- The thickest leaf in a pack that sets the end play of a worm shaft and seals the joint between a bearing carrier and a gear case.
- The gap under the flange is nominally 0.46 mm. Two other leaves, 0.13 and 0.08 mm, share it.
- Datum: shaft axis. Carrier flange 86 mm across; spigot 54 mm; four 5/16 in screws on a 70 mm circle, at 45°, in 8.5 mm flange holes.
- An oil hole of 6.6 mm opens in the case's face 35 mm above the axis and must not leak outward.
- Oil up to 93 °C; sealant is applied on assembly.
- Fitters must tell the leaves apart at a glance.
- Two per unit, 2,000 a year, plus spares for adjusting.

The other two leaves add up to 0.21 mm, so this one is 0.25 mm. Swapping leaves then trims the pack in small steps: two 0.08 leaves in place of one 0.13 add 0.03 mm.

I cut it from polyester film on a steel-rule die. Film comes in even thicknesses and in colours, so brown marks this leaf, and with sealant it serves as the gasket too.

The outline follows the 86 mm flange. The inner hole is 54.4 mm, which gives 0.2 mm all round the spigot, so the leaf drops on without catching. Screw holes match the flange at 8.5 mm. The narrowest web, between a screw hole and the inner edge, is 3.5 mm, wide enough to die cut and handle. Outside the oil hole 4.7 mm of film remains to seal it.

The model, in CadQuery:

```python
"""Worm shim."""

import cadquery as cq

WORM_BORE = 54
THICK = 0.25
SHIM_PLAY = 0.4
SCREW_HOLE, SCREWS = 8.5, 4
WORM_CARRIER = dict(d=86, circle=70, start=45, bore=WORM_BORE)

size = WORM_CARRIER
thickness = THICK

leaf = (
    cq.Workplane("XY")
    .circle(size["d"] / 2)
    .circle((size["bore"] + SHIM_PLAY) / 2)
    .polarArray(size["circle"] / 2, size["start"], 360, SCREWS)
    .circle(SCREW_HOLE / 2)
    .extrude(thickness)
)

result = leaf
```
